- A row of five springy feet; two identical rows carry a 13.5 g vibrating toy and drive it toward +y. 200,000 a year.
- Datum: table under the row's middle; y along the row, z up, mm.
- Belly: underside z 9.5, floor 1.2 thick, five windows 2 wide and 4.1 long at 5.3 pitch, with 1.2 bridges. The row is put in from above.
- At the floor: a trough 2 × 25.3 between walls up to z 13, widened to 4.6 from y −6.5 to 4.3. At the front row's ends the belly's underside curves up, and the trough is open there up to z 12.5 to 13.6.
- Ribs from above come down to z 11.95 over the middle. Over the ends, beyond y ±8.6, ribs come down to z 12.85 on the front row, and the legs' tabs lie at z 13 on the rear row.
- It must not be possible to fit it back to front.
- Load: a front foot carries 0.016 N at rest, peaking near 0.04 N, 108 times a second.
- Smooth tables, sun, up to 50 °C.

Each foot must bend, push the toy toward +y and spring back, so it curves the other way: its tip lies 1.9 mm to the −y side of its root. The curved foot takes up 4.0 mm along the row, so it still drops straight through a 4.1 mm window.

I choose TPE of Shore A 80, about 9 MPa. At 1.8 mm thick and 9 mm long a foot buckles near π² × 9 × 0.515 / (4 × 9²) = 0.14 N, over three times the peak. Creep in hot sun will eat into that and has to be tested.

The bar fills its windows without play, but for a 1.8 mm chamfer under its −y end, which trims the corner that sticks out where the front row's belly curves up. The +y corner sticks out there too, but has to stay: the end foot is rooted in it. 1.2 mm notches straddle the bridges. Its middle stands at z 12.1, so the ribs squeeze it by 0.15 mm. Its ends stand at z 13: the front row's are squeezed by 0.15 mm too, the rear row's just reach the legs' tabs. A brim, 4.4 mm wide, runs from y −6.4 to 4.2. Turned round, it lands on the trough's wall and stands 2.3 mm proud.

It is moulded lying flat, parted through the middle of the feet.

CAD program (build123d, mm):

```python
"""Foot comb."""

from build123d import *

WALL = 1.2
PLAY = 0.1  # has no effect on this part
SEAM_Z = 17.5
BELLY_Z = 9.5
WEB = ((13.0, 14.9, 16.9), (14.4, 14.7, 17.3), (SEAM_Z - PLAY, 15.1, 16.4))  # only the first height is used here: the top of the trough's walls
FEET = 5
FOOT_PITCH = 5.3
FOOT_D = 1.8
FOOT = ((0.8, BELLY_Z + 0.5), (0.7, 4.6), (-1.1, FOOT_D / 2))  # y and z of root, middle and tip
BAR_W, BAR_H, BAR_NOSE = 2, 2.6, 1.8  # the bar fills its windows without play, but for the chamfer under its -y end
BRIDGE_W = 1.2  # the belly between two windows
BRIM_W, BRIM_FROM, BRIM_TO = 4.4, -6.4, 4.2  # longer toward -y: a comb turned round stands 2.3 proud on the trough's wall
FLOOR_Z, BAR_TOP, KEEL_TOP = BELLY_Z + WALL, BELLY_Z + BAR_H, WEB[0][0]
BAR_L, WINDOW_L = FEET * FOOT_PITCH - BRIDGE_W, FOOT_PITCH - BRIDGE_W

with BuildPart() as foot:
    with BuildLine(Plane.YZ) as path:
        ThreePointArc(*FOOT)
    with BuildSketch(Plane(path.line @ 0, x_dir=(0, 1, 0), z_dir=path.line % 0)):
        Circle(FOOT_D / 2)
    sweep()
    with Locations((0, *FOOT[-1])):
        Sphere(FOOT_D / 2)
with BuildPart() as comb:
    with BuildSketch(Plane.YZ) as bar:
        with Locations((0, BELLY_Z)):
            Rectangle(BAR_L, KEEL_TOP - BELLY_Z, align=(Align.CENTER, Align.MIN))
            chamfer(bar.vertices().group_by(Axis.Y)[0].sort_by(Axis.X)[0], BAR_NOSE)
            with GridLocations(FOOT_PITCH, 0, FEET - 1, 1):  # notches for the belly's bridges
                Rectangle(BRIDGE_W, 2 * WALL, mode=Mode.SUBTRACT)
        with Locations((0, BAR_TOP)):  # the ends stand higher, up to the front row's end ribs or the legs' tabs
            Rectangle(BAR_L - 2 * WINDOW_L, BAR_H, align=(Align.CENTER, Align.MIN), mode=Mode.SUBTRACT)
    extrude(amount=BAR_W / 2, both=True)
    with Locations((0, BRIM_FROM, FLOOR_Z)):  # the brim is over twice as wide as the windows
        Box(BRIM_W, BRIM_TO - BRIM_FROM, BAR_TOP - FLOOR_Z, align=(Align.CENTER, Align.MIN, Align.MIN))
    with GridLocations(0, FOOT_PITCH, 1, FEET):
        add(foot.part)

result = comb.part
```
